This is the outboard half of the port hull on a radio-controlled catamaran. The hull splits along its upright middle plane. Take x from the bow, and heights from the crossbeams' axes.

- Two 14 mm sleeves pass through at x 380 and 850, height 0. They reach 44 out from the middle plane, and their ends must show outside.
- The other half meets yours at the middle plane, on joining strips that lap 8 inside deck and keel.
- A tray inside has its top at -16. It carries a 72 x 51 battery centred at x 560, and wiring back to x 750, all to be reached from above.
- A 4 mm foam bumper and a bulkhead behind it close the bow, and a transom closes the stern. Self-adhesive film seals any opening in the deck.

The hull may be up to 1.1 m long. One hull alone must float the whole 1.9 kg boat with a wide margin. Expect sun, water and knocks. We make 40 a year and have only a few hundred euros for its tooling.

A few hundred euros rules out an injection mould, so I form ASA sheet over a raised plug; ASA also stands sunlight. The plug sets the inside face, where sleeves, strips and tray fit, so uneven stretching shows only outside. The nominal wall is 1.1.

The shell must lift off a plug that it shrinks onto. Deck and keel therefore fall 4° away from the seam, and a 5 mm radius joins deck to side.

The shell runs from x 4 to 1,000 and is 111 deep at most. This half reaches 43 from the middle, and about 41 to 42 at the beams, so the sleeves' ends stand proud. The whole hull encloses roughly 6 litres, about three times what the boat needs.

After forming, the seam edge is trimmed 0.075 short of the middle plane, half of a 0.15 glue line. Two 14.2 holes take the sleeves. Half of a 300 x 56 deck opening, from x 514 to 814, gives access to battery and wiring.

The part in FreeCAD (millimetres):

```python
"""Port outer shell."""

import math

import FreeCAD as App
import Part
from FreeCAD import Vector

GLUE = 0.1  # glue line
HULL_LENGTH = 1000
SHELL = 1.1
HULL_SEAM = 0.15
BUMPER = 4
DECK_EDGE = 5
DRAFT = 4  # deck and keel fall away from the seam, so that the shell lifts off the plug that it shrinks onto
FLARE = 1  # the sides lean out toward the deck
BILGE_FULLNESS = 0.65
STERN_X = 935  # the deck turns down to the transom
HULL_ROWS = [  # x, half width, deck, keel, height of the round bilge
    (BUMPER, 15, 1, -51, 17),
    (110, 26, 6, -66, 28),
    (250, 36, 11, -81, 42),
    (380, 41, 16, -91, 48),
    (540, 43, 16, -95, 50),
    (660, 43, 16, -94, 50),
    (780, 43, 16, -85, 46),
    (STERN_X, 40, 14, -62, 32),
    (950, 39, 11, -59, 29),
    (970, 38, -2, -55, 23),
    (HULL_LENGTH, 36, -24, -50, 15),
]
HATCH_X, HATCH_LENGTH, HATCH_WIDTH, HATCH_CORNER = 664, 300, 56, 12  # opened only for service
BEAM_X = (380, 850)
SEAT_D = 14


def polar(length, degrees):
    return Vector(0, length * math.cos(math.radians(degrees)), length * math.sin(math.radians(degrees)))


def hull_row(x):
    """Half width, deck, keel and bilge at x, on fair curves that never overshoot the rows."""
    pairs = list(zip(HULL_ROWS, HULL_ROWS[1:]))
    rates = [[(v - u) / (b[0] - a[0]) for u, v in zip(a, b)] for a, b in pairs]
    slopes = [rates[0], *([2 * p * q / (p + q) if p * q > 0 else 0 for p, q in zip(a, b)] for a, b in zip(rates, rates[1:])), rates[-1]]
    k = sum(row[0] < x for row in HULL_ROWS[1:-1])
    a, b = pairs[k]
    step = b[0] - a[0]
    t = (x - a[0]) / step
    if not 0 <= t <= 1:
        end, slope = (a, slopes[0]) if t < 0 else (b, slopes[-1])
        return [v + s * (x - end[0]) for v, s in zip(end, slope)][1:]
    return [(1 + 2 * t) * (1 - t) ** 2 * u + t * t * (3 - 2 * t) * v + step * t * (1 - t) * ((1 - t) * p - t * q)
            for u, v, p, q in zip(a, b, slopes[k], slopes[k + 1])][1:]


def hull_half(x, z):
    """Half width of the skin on the hull's side."""
    half, deck = hull_row(x)[:2]
    return half - math.tan(math.radians(FLARE)) * (deck - half * math.tan(math.radians(DRAFT)) - DECK_EDGE - z)


def hull_line(x, side, inset=0.0):
    """Half of the section at x, from the deck's seam round to the keel, inset from the skin."""
    row = hull_row(x)
    sink = [inset * math.hypot(1, b - a) for a, b in zip(hull_row(x - 0.5), hull_row(x + 0.5))]
    half, deck, keel, turn = row[0] - sink[0], row[1] - sink[1], row[2] + sink[2], row[2] + row[3]
    edge, fall = DECK_EDGE - inset, math.tan(math.radians(DRAFT))
    centre = Vector(0, half - edge, deck - fall * (half - edge) - edge * math.hypot(1, fall))
    corner = [Vector(x, side * p.y, p.z) for p in (centre + polar(edge, a) for a in (90 - DRAFT, 45, -FLARE))]
    bilge, waist = turn + BILGE_FULLNESS * (keel - turn), hull_half(x, turn) - sink[0]
    curve = Part.BezierCurve()
    curve.setPoles([
        Vector(x, side * waist, turn),
        Vector(x, side * (hull_half(x, bilge) - sink[0]), bilge),
        Vector(x, side * waist * BILGE_FULLNESS, keel + fall * waist * BILGE_FULLNESS),
        Vector(x, 0, keel),
    ])
    return [
        Part.LineSegment(Vector(x, 0, deck), corner[0]).toShape(),
        Part.Arc(*corner).toShape(),
        Part.LineSegment(corner[2], Vector(x, side * waist, turn)).toShape(),
        curve.toShape(),
    ]


def shell_section(x, side):
    outer, inner = hull_line(x, side), hull_line(x, side, SHELL)
    deck_seam = Part.makeLine(inner[0].Vertexes[0].Point, outer[0].Vertexes[0].Point)
    keel_seam = Part.makeLine(outer[-1].Vertexes[-1].Point, inner[-1].Vertexes[-1].Point)
    return Part.Wire([*outer, keel_seam, *reversed(inner), deck_seam])


def stations(first, last, count):
    return [first + (last - first) * k / count for k in range(count + 1)]


def shell_blank(side):
    """The half shell as it leaves its mould; side 1 lies to starboard of the seam."""
    fore = [shell_section(x, side) for x in stations(BUMPER, STERN_X, 24)]
    stern = [shell_section(x, side) for x in stations(STERN_X, HULL_LENGTH, 10)]
    # solid, not ruled, not closed, highest degree
    return Part.makeLoft(fore, True, False, False, 8).fuse(Part.makeLoft(stern, True, False, False, 8))


side = -1

shell = shell_blank(side)
shell = shell.cut(Part.makeBox(HULL_LENGTH + 20, HULL_SEAM, 200, Vector(-10, -HULL_SEAM / 2, -150)))

for x in BEAM_X:
    shell = shell.cut(Part.makeCylinder(SEAT_D / 2 + GLUE, 60, Vector(x, 0, 0), Vector(0, side, 0)))

hatch = Part.makeBox(HATCH_LENGTH, HATCH_WIDTH, 30, Vector(HATCH_X - HATCH_LENGTH / 2, -HATCH_WIDTH / 2, 0))
hatch = hatch.makeFillet(HATCH_CORNER, [e for e in hatch.Edges if e.BoundBox.ZLength > 1])
shell = shell.cut(hatch)

result = shell
Part.show(result)
```
